The stack end of a smoker's cart needs an upright frame between its caster plate and the cooking drum.

Heights are from the caster plate's top, to which the frame is welded.
- The drum, 610 mm outside, rests in the frame; its axis is 610 mm up.
- Two M10 bolts tie the drum down, 57 mm either side of centre and 232 mm up. The joint needs 4 mm of sideways adjustment.
- Side panels bolt to faces that lean out 3.5 degrees and lie 248 mm from centre at the foot. Each has two M10 bolts, 321 and 388 mm up the slope and 26 mm in from the cart's end.
- A floor tray, 486 mm wide with 57 mm sides, fits between the legs.
- Up to 2,600 N down, and 800 N sideways at the tie-down bolts.
- Outdoors. 200 a year.

The side panels need faces at right angles to the frame, and thin sheet needs stiff edges. Folding both sides back 66 mm gives both, so the frame is a single piece of 3 mm mild steel, laser cut with two bends.

The legs lean 3.5 degrees to match the panels and stand 490 mm apart inside at the foot, which lets the tray in. The top edge is cut to the drum's 305 mm radius and rises on both sides into horns, so the drum sits in a saddle and cannot roll off.

A window, 42 to 206 mm up, takes out about 1.6 kg. Beside it each leg keeps at least 43 mm of web plus its flange: 2,600 / (2 x 109 x 3) = 4 MPa. Above it a band 99 mm deep remains under the drum for the tie-down bolts. Their slots are level, 19 x 11 mm, for the sideways adjustment.

The model, in FreeCAD:

```python
"""Caster frame. y is up from the caster plate's top, z runs inward from the cart's end; constants ending in _Z are heights above the ground."""

import FreeCAD as App
import Part
from FreeCAD import Vector
from math import cos, radians, sin, sqrt, tan

PLATE = 6
SHEET = 3
BEND_R = 4
BOLT_HOLE = 11
R = 305
CHAMBER_Z = 930
CART_L = 1100
CART_Z = 320
CART_HALF = 248
LEG_W = 66
LEG_L = 416
LEAN = 3.5
WINDOW_FROM, WINDOW_TO = 42, 206
CASTER_WINDOW = (198, 25)
CRADLE_BOLT_Y, CRADLE_BOLT_Z = 57, 552
CRADLE_SLOT = 19
BOLT_X = CART_L / 2 - 26
APRON_BOLTS = (28, 95)
SIDES = (-1, 1)


def way(angle, length=1):
    return Vector(length * cos(radians(angle)), length * sin(radians(angle)), 0)


LEG_UP, LEG_OUT = way(90 - LEAN), way(-LEAN)
LEG_ROOT = Vector(CART_HALF - BEND_R - SHEET, 0, 0)  # where a leg's bend begins
LEG_LIFT = 1  # keeps the leaning leg's corner off its seat


def sheet(points):
    outline = [Vector(x, y, 0) for x, y in points]
    return Part.Face(Part.makePolygon(outline + outline[:1])).extrude(Vector(0, 0, SHEET))


def slot(x, y, length, width):
    r = width / 2
    half = length / 2 - r
    wire = Part.Wire([
        Part.LineSegment(Vector(x - half, y - r, 0), Vector(x + half, y - r, 0)).toShape(),
        Part.Arc(Vector(x + half, y - r, 0), Vector(x + half + r, y, 0), Vector(x + half, y + r, 0)).toShape(),
        Part.LineSegment(Vector(x + half, y + r, 0), Vector(x - half, y + r, 0)).toShape(),
        Part.Arc(Vector(x - half, y + r, 0), Vector(x - half - r, y, 0), Vector(x - half, y - r, 0)).toShape(),
    ])
    return Part.Face(wire).extrude(Vector(0, 0, SHEET))


def end_frame_web(half, corner):
    top = LEG_ROOT + LEG_UP * LEG_L
    window = [(half + (h - WINDOW_FROM) * tan(radians(LEAN)), h) for h in (WINDOW_FROM, WINDOW_TO)]
    opening = sheet(window + [(-y, h) for y, h in window[::-1]])
    upright = [e for e in opening.Edges if abs(e.tangentAt(e.FirstParameter).z) > 0.99]
    opening = opening.makeFillet(corner, upright)
    web = sheet([(LEG_ROOT.x, 0), (top.x, top.y), (-top.x, top.y), (-LEG_ROOT.x, 0)])
    web = web.cut(opening)
    web = web.cut(Part.makeCylinder(R, SHEET, Vector(0, CHAMBER_Z - CART_Z, 0)))
    for s in SIDES:
        web = web.cut(slot(s * CRADLE_BOLT_Y, CRADLE_BOLT_Z - CART_Z, CRADLE_SLOT, BOLT_HOLE))
    return web


def leg_point(out, z):
    return LEG_ROOT + LEG_UP * LEG_LIFT + LEG_OUT * out + Vector(0, 0, z)


bend = BEND_R + SHEET
profile = Part.Wire([
    Part.Arc(
        leg_point(0, 0),
        leg_point(bend / sqrt(2), bend - bend / sqrt(2)),
        leg_point(bend, bend),
    ).toShape(),
    Part.LineSegment(leg_point(bend, bend), leg_point(bend, LEG_W)).toShape(),
    Part.LineSegment(leg_point(bend, LEG_W), leg_point(BEND_R, LEG_W)).toShape(),
    Part.LineSegment(leg_point(BEND_R, LEG_W), leg_point(BEND_R, bend)).toShape(),
    Part.Arc(
        leg_point(BEND_R, bend),
        leg_point(BEND_R / sqrt(2), bend - BEND_R / sqrt(2)),
        leg_point(0, SHEET),
    ).toShape(),
    Part.LineSegment(leg_point(0, SHEET), leg_point(0, 0)).toShape(),
])
leg = Part.Face(profile).extrude(LEG_UP * (LEG_L - LEG_LIFT))
for drop in APRON_BOLTS:
    bolt = LEG_ROOT + LEG_OUT * bend + LEG_UP * (LEG_L - drop) + Vector(0, 0, CART_L / 2 - BOLT_X)
    leg = leg.cut(Part.makeCylinder(BOLT_HOLE / 2, PLATE, bolt, LEG_OUT * -1))

other_leg = leg.mirror(Vector(0, 0, 0), Vector(1, 0, 0))
result = end_frame_web(*CASTER_WINDOW).fuse(leg).fuse(other_leg).removeSplitter()
Part.show(result)
```
